Under a robot's deck, this bracket holds the pivot of a sprung wheel rocker and takes its spring. 6,000 a year, indoors. Datum: pivot axis; distances rearward and upward from it.

- Deck underside is 63 up. M5 screws pass up through it at 0, 59 and 162.
- The spring, 30 across but 25 at its seat, with an M6 stud, bears upward at 109, and a rubber stop, M6, at 139.
- The rocker is 30 wide, 32 over its bushes, and swings 8 degrees each way. Its top is 14 above the pivot. A caster arm, bolted under its nose, runs out beneath the outer cheek; the arm's top is 15 below the pivot.
- The pivot is a shoulder screw, 12 across and 40 long, M10 beyond, with a 1.5 shim under its head.
- The tyre's inner face is 22 from the rocker's middle plane, and its middle 44.
- Loads: up to 670 N at the pivot; the spring gives 152 N at rest and about 720 N at full bump.

Holding the pivot screw at both ends keeps it from tilting, so I use a channel: a web under the deck and a cheek on each side of the rocker. In 3 mm steel the pivot's 670 N, evenly shared, presses on 2 × 3 × 12 mm² of hole with only 9 MPa. But wheel and caster stand up to 44 outboard, and at full bump the floor pushes them up with as much as 670 + 720 = 1,390 N. With the cheeks' middles 35.6 apart, that adds at most 1,390 × 44 / 35.6 = 1,720 N to the outer cheek's 335. On its 3 × 12 mm² this makes 57 MPa, a quarter of mild steel's yield of 235.

The web fares worse. Its screws stand on its middle line, and the same couple pulls the inner cheek down with up to 1,720 − 335 = 1,385 N, 13 from the edge of their heads. Those 18 N m fall mostly on some 40 mm of web at the first screw: 18,000 / (40 × 3² / 6) = 300 MPa, above yield. So as drawn the web can bend for good at full bump. A steel strip 4 thick, 26 wide and 80 long must go between the web and the heads of the first two screws, which become 4 longer. By the cubes of their thicknesses the strip takes 70% of the bending, at 120 MPa, and the web the rest, at 90. Beyond the strip's edge the force is only 4.8 away, which makes 110 MPa.

The cheeks are 32.6 apart inside and 38.6 outside, which leaves 2.7 to the tyre. With the shim that makes 40.1 on a 40 shoulder. The nut draws the cheeks in by 0.1 and stops on the shoulder, so the rocker stays free.

At the pivot the cheeks reach 76 below the deck. A channel so deep and narrow would hit a press brake's punch on the second bend, and 6,000 a year pay for a die. The part is zinc plated after bending, and the pivot holes are reamed in line last: 8 µm of zinc on their walls would take 16 of the 18 µm that H7 allows.

Behind the pivot the cheeks only stiffen the web, so they taper to 20 deep. The web has three 5.5 holes for the deck screws, and two of 6.6 for spring and stop.

CAD program (build123d, mm):

```python
"""Pivot hanger. A channel screwed up under the deck. Its cheeks carry a rocker's pivot, and its web the spring and the bump stop.

x is measured from the rocker's middle plane, y rearward from the robot's middle and z up from the floor. The pivot axis lies at y = -109, z = 123.
"""

from build123d import *

SIDES = (-1, 1)
SLIT_FRONT, SLIT_REAR = 126, 70  # with RISER_HOLE, these place the first and the last deck screw
PLATE = 3
CLEAR = {3: 3.4, 4: 4.5, 5: 5.5, 6: 6.6}
DECK_Z = 186
DECK_TOP = DECK_Z + PLATE
PIVOT_Y = -109
PIVOT_Z = 123
PIVOT_D = 12
CARRIER_T = 30
HANGER_W = CARRIER_T + 2.6 + 2 * PLATE
HANGER_Z = DECK_Z - PLATE
HANGER_YS, HANGER_LOBE_Z, HANGER_EDGE_Z = (PIVOT_Y - 14, 63), PIVOT_Z - 13, DECK_Z - 20
HANGER_SCREW_Y = -50
BUMP_Y = 30
RISER_HOLE = 17
RISER_YS = (RISER_HOLE - SLIT_FRONT, SLIT_REAR - RISER_HOLE)
ADD, CUT, KEEP = Mode.ADD, Mode.SUBTRACT, Mode.INTERSECT
WAYS = {"X": Vector(1, 0, 0), "Y": Vector(0, 1, 0), "Z": Vector(0, 0, 1)}


def across(axis, at):
    """The sketch plane square to an axis. Its coordinates are (y, z), (x, z) or (x, y)."""
    if isinstance(axis, Plane):
        return axis.offset(at)
    return {"X": Plane.YZ.offset(at), "Y": Plane.XZ.offset(-at), "Z": Plane.XY.offset(at)}[axis]


def outline(*corners):
    """A polygon of corners (u, v) or (u, v, radius)."""
    points = [c[:2] for c in corners]
    area = sum(a[0] * b[1] - a[1] * b[0] for a, b in zip(points, points[1:] + points[:1]))
    with BuildSketch() as sketch:
        Polygon(*(points if area > 0 else points[::-1]), align=None)
        for u, v, r in (c for c in corners if len(c) == 3 and c[2]):
            fillet(sketch.vertices().sort_by_distance((u, v, 0))[0], r)
    return sketch.sketch


def discs(d, spots=((0, 0),)):
    with BuildSketch() as sketch:
        with Locations(*spots):
            Circle(d / 2)
    return sketch.sketch


def folded(t, *line):
    """The section of a sheet folded along its middle line, with an inner radius of one thickness."""
    points = [Vector(*p) for p in line]
    normals = [Vector(a.Y - b.Y, b.X - a.X).normalized() for a, b in zip(points, points[1:])]
    faces = []
    for side in SIDES:
        corners = []
        for p, m, n in zip(points, normals[:1] + normals, normals + normals[-1:]):
            q, turn = p + (m + n) * (side * t / 2 / (1 + m.dot(n))), m.cross(n).Z * side
            corners.append((q.X, q.Y, 0 if abs(turn) < 1e-9 else t if turn > 0 else 2 * t))
        faces.append(corners)
    return outline(*faces[0], *reversed(faces[1]))


def pad(sketch, axis, a, b, mode=ADD):
    way = axis.z_dir if isinstance(axis, Plane) else WAYS[axis]
    extrude(across(axis, a) * sketch, amount=b - a, dir=way, mode=mode)


def drill(d, spots, axis, a, b):
    pad(discs(d, spots), axis, a, b, CUT)


HANGER_CHEEK = [(HANGER_YS[0], HANGER_LOBE_Z, 12), (PIVOT_Y + 8, HANGER_LOBE_Z, 12), (PIVOT_Y + 80, HANGER_EDGE_Z, 20)]
HANGER_HOLES = {CLEAR[5]: (*RISER_YS, HANGER_SCREW_Y), CLEAR[6]: (0, BUMP_Y)}

cheek, top, (front, rear) = (HANGER_W - PLATE) / 2, DECK_Z - PLATE / 2, HANGER_YS
with BuildPart() as hanger:
    pad(folded(PLATE, (-cheek, HANGER_LOBE_Z), (-cheek, top), (cheek, top), (cheek, HANGER_LOBE_Z)), "Y", front, rear)
    pad(outline((front, DECK_TOP), *HANGER_CHEEK, (rear, HANGER_EDGE_Z), (rear, DECK_TOP)), "X", -HANGER_W, HANGER_W, KEEP)
    drill(PIVOT_D, [(PIVOT_Y, PIVOT_Z)], "X", -HANGER_W, HANGER_W)  # H7, for an ISO 7379 shoulder
    for d, ys in HANGER_HOLES.items():
        drill(d, [(0, y) for y in ys], "Z", HANGER_Z, DECK_Z)

result = hanger.part
```
